One push button on top of a robot vacuum cleaner starts and stops it, and glows from a lamp on the circuit board beneath. Heights count from that board's upper face. A key switch in the middle has a plunger 3.5 mm in diameter, whose top is at 5 mm and which travels 0.25 mm; its body is 3.45 mm high. The cover's underside is at 6.7 mm and its outer face at 10.5 mm. Through it goes an opening 30 mm long and 12 mm wide with round ends. The button should lie flush, must not fall out, and must never hold the switch down by itself, also when tolerances add up. Screw posts leave 28 mm free to each side of the middle. Nearer in, two cable connectors 4.8 mm high stand on the board: one begins 14.5 mm to the right of the middle, the other 17 mm to the left. Fingers press it anywhere on its face. 100,000 a year.

Light has to pass, and fingers press hard, so I choose translucent polycarbonate, injection moulded.

The raised part is 29.6 × 11.6 mm at its foot and narrows slightly upward, which leaves at least 0.2 mm all round in the opening. A flange along each long side reaches 1.5 mm past the opening and keeps the button under the cover. Between flange and cover I leave 0.3 mm. Without this play the cover could press the button onto the switch, whose travel is only 0.25 mm.

The inside is hollowed to walls of 1.5 mm, so the lamp shines through and the face doesn't sink, except perhaps above the post. A post 5.9 mm across comes down to the switch. Its 3.6 mm socket reaches 1 mm over the plunger, which centres the button. It doesn't keep it level: 0.1 mm of play over 1 mm allows almost 6°. When someone presses near an end, the far end of the flange rises 0.3 mm to the cover and stops the tilt at about 2.4°. The post is cored by a 2.4 mm hole for a similar wall. Where it meets the face, that wall is 1.8 mm thick, against 0.9 mm by the usual rule for ribs, so a faint ring may sink in the face. The first mouldings will show it, and a fine texture hides a slight one.

With a flange all the way round, the button would fail near its right end. To close the switch from there, the middle has to sink 0.25 mm while the far end stands 0.3 mm high, so the pressed end of such a flange would sink 0.25 + 0.55 = 0.8 mm. But its underside, at 5.2 mm, would be only 0.4 mm above the cable connector, which would take most of the push. So the flange ends 13 mm to each side of the middle, 1.5 mm short of the connector, and beyond it the button's underside is at 6.4 mm. The pressed end sinks 0.25 + 0.55 × 14.8 / 13 = 0.9 mm and stays 0.7 mm above the connector. Both ends are alike, so the button fits either way round.

The upper edge has a 0.4 mm chamfer. The gate is on the flange, out of sight.

The part in CadQuery (millimetres):

```python
"""Button. Heights count from the floor under the robot: the board's upper face is at z = 65. The button's middle is at x = y = 0."""

import cadquery as cq

DRAFT = 1.0
HEIGHT = 75.5
CEILING = 71.7
BUTTON_LONG = 30.0
BUTTON_WIDE = 12.0
FLANGE_HALF = 13.0  # the flange ends here, short of the cable connector
BUTTON_BOARD_Z = 63.4
KEY_D = 3.5
KEY_TOP = 5.0
KEY_SOCKET = 1.0
BOARD_T = 1.6


def button_plan(grow, z):
    return cq.Workplane("XY", origin=(0, 0, z)).slot2D(BUTTON_LONG + 2 * grow, BUTTON_WIDE + 2 * grow)


sides = cq.Workplane("XY", origin=(0, 0, CEILING)).box(2 * FLANGE_HALF, 20, 10)
flange = button_plan(1.5, CEILING - 1.5).extrude(1.2).intersect(sides)  # the play under the shell keeps the key from being held down

cap = (
    button_plan(-0.2, CEILING - 0.3)
    .extrude(HEIGHT - CEILING + 0.3, taper=DRAFT)
    .faces(">Z")
    .chamfer(0.4)
)
hollow = button_plan(-1.7, CEILING - 1.5).extrude(HEIGHT - CEILING, taper=DRAFT)

mouth = BUTTON_BOARD_Z + BOARD_T + KEY_TOP - KEY_SOCKET
stem = (
    cq.Workplane("YX", origin=(0, 0, HEIGHT - 1.5))
    .circle((KEY_D + 2.4) / 2)
    .extrude(HEIGHT - 1.5 - mouth, taper=DRAFT)
)
# rides on the key switch's plunger
socket = (
    cq.Workplane("XZ")
    .polyline([
        (0, mouth),
        ((KEY_D + 0.1) / 2 + 0.3, mouth),
        ((KEY_D + 0.1) / 2, mouth + 0.3),
        ((KEY_D + 0.1) / 2, mouth + KEY_SOCKET),
        (0, mouth + KEY_SOCKET),
    ])
    .close()
    .revolve(360, (0, 0), (0, 1))
)
core = (
    cq.Workplane("XY", origin=(0, 0, mouth + KEY_SOCKET))
    .circle(2.4 / 2)
    .extrude(HEIGHT - 1.5 - mouth - KEY_SOCKET, taper=DRAFT)
)

result = flange.union(cap).cut(hollow).union(stem).cut(socket).cut(core)
```
